A camera head hangs from an endlessly turning shaft. This part joins the shaft to the two level tubes of the yoke. Heights count down from its top face.

- Shaft, above: a 35 mm spigot reaches 4 mm in. Four M4 x 50 screws on a 45 mm circle pass up through this part into the shaft's bearing.
- Tubes: 35 mm square, 2 mm wall, in line to left and right, from 0 to 35 mm down. They start 54 mm from the axis, with M4 holes in both upright sides, 8 and 36 mm from their ends.
- Two cable connectors hang under the shaft. They must be reachable from below, and their leads go on into a tube.
- A dish hangs underneath on four M4 studs, 8 mm long, on an 86 mm circle.
- Each tube brings 20 N m of bending; the head weighs 14.4 kg.
- Ten a year, outdoors.

At ten a year I mill this from 6061-T6 plate. It is a 96 mm disc, 35 mm thick like the tubes, with a stub on each side stepped down to a 30.6 mm square plug, 45 mm long.

The connectors need a room that opens downward. A pocket 76 mm across and 25 mm deep gives it, and leaves a 10 mm web on top for the 35 mm bore and the four screws. The rim is 10 mm thick, enough for the dish's M4 threads with 3 mm on either side.

A channel 18.8 mm wide runs from the pocket out through both plugs. It is open below only as far as the tubes; round each plug the tube closes it, so leads are threaded through those 45 mm and on into the tube. Its side walls are 5.9 mm thick and hold the tube screws.

The channel makes each plug an upside-down U with about 2,280 mm³ of section modulus; 20 N m gives 9 MPa.

The model, in FreeCAD:

```python
"""Yoke hub. Hollow below for the two cable connectors; a channel in each stub leads on into its tube.

z = 0 is the underside and z rises; the top face, from which the brief counts down, is z = 35.
"""

import FreeCAD as App
import Part
from FreeCAD import Vector
from math import cos, hypot, radians, sin

PITCH = {3: 0.5, 4: 0.7, 5: 0.8, 6: 1.0, 12: 1.75, 16: 2.0}
CLEAR = {3: 3.4, 4: 4.5, 5: 5.5, 6: 6.6, 16: 16.5}
LEAD_IN = 0.5
TUBE = 35
HALF = TUBE / 2
PLUG, PLUG_LENGTH, PLUG_SCREWS, PLUG_THREAD = 30.6, 45, (8, 36), 8
PLUG_STEP = (TUBE - PLUG) / 2
WAY_WIDTH = 18.8
ROLLER_BORE = 35
ROLLER_INNER_CIRCLE = 45
YOKE_HUB_R, YOKE_HUB_END, YOKE_HUB_POCKET, YOKE_HUB_WEB, DISH_CIRCLE = 48, 54, 76, 10, 86
UP, DOWN = Vector(0, 0, 1), Vector(0, 0, -1)


def polar(radius, angle):
    return radius * cos(radians(angle)), radius * sin(radians(angle))


def bolt_circle(diameter, z, count=4, start=45):
    return [Vector(*polar(diameter / 2, start + 360 * k / count), z) for k in range(count)]


def holes(body, points, direction, d, depth):
    return body.cut([Part.makeCylinder(d / 2, depth, p, direction) for p in points])


def tapped(body, points, direction, m, depth):
    """Blind threads, with the tap drill two pitches deeper."""
    body = holes(body, points, direction, m, depth)
    return holes(body, points, direction, m - PITCH[m], depth + 2 * PITCH[m])


def seat(body, z, d, depth):
    """A bore with a lead-in at its mouth."""
    body = holes(body, [Vector(0, 0, z)], DOWN, d, depth)
    return body.cut(Part.makeCone(d / 2, d / 2 + LEAD_IN, LEAD_IN, Vector(0, 0, z - LEAD_IN)))


def plug_holes(end, y):
    return [Vector(way * (end + s), y, HALF) for way in (1, -1) for s in PLUG_SCREWS]


def two_plugs(body, end):
    """Steps the stubs of a housing down to plugs beyond x = +-end, and taps them."""
    for z in (0, TUBE - PLUG_STEP):
        for x in (end, -end - 2 * PLUG_LENGTH):
            body = body.cut(Part.makeBox(2 * PLUG_LENGTH, 2 * TUBE, PLUG_STEP, Vector(x, -TUBE, z)))
    for side in (1, -1):
        body = tapped(body, plug_holes(end, side * PLUG / 2), Vector(0, -side, 0), 4, PLUG_THREAD)
    return body


def upright_edges(body, height):
    return [e for e in body.Edges
            if abs(e.CenterOfMass.z - height / 2) < 0.01 and abs(e.BoundBox.ZLength - height) < 0.01]


def round_with_stubs(radius, end, height):
    length = 2 * (end + PLUG_LENGTH)
    stubs = Part.makeBox(length, PLUG, height, Vector(-length / 2, -PLUG / 2, 0))
    stubs = stubs.makeChamfer(1, upright_edges(stubs, height))
    body = stubs.fuse(Part.makeCylinder(radius, height)).removeSplitter()
    corners = [e for e in upright_edges(body, height)
               if abs(hypot(e.CenterOfMass.x, e.CenterOfMass.y) - radius) < 0.01]
    return body.makeFillet(6.5, corners)


part = round_with_stubs(YOKE_HUB_R, YOKE_HUB_END, TUBE)
part = two_plugs(part, YOKE_HUB_END)

way_length = 2 * (YOKE_HUB_END + PLUG_LENGTH)
pocket = Part.makeCylinder(YOKE_HUB_POCKET / 2, TUBE - YOKE_HUB_WEB)
way = Part.makeBox(way_length, WAY_WIDTH, TUBE - YOKE_HUB_WEB, Vector(-way_length / 2, -WAY_WIDTH / 2, 0))
part = part.cut(pocket.fuse(way).removeSplitter())

part = seat(part, TUBE, ROLLER_BORE, YOKE_HUB_WEB)
part = holes(part, bolt_circle(ROLLER_INNER_CIRCLE, TUBE), DOWN, CLEAR[4], YOKE_HUB_WEB)
part = tapped(part, bolt_circle(DISH_CIRCLE, 0), UP, 4, 9.5)

result = part.removeSplitter()
Part.show(result)
```
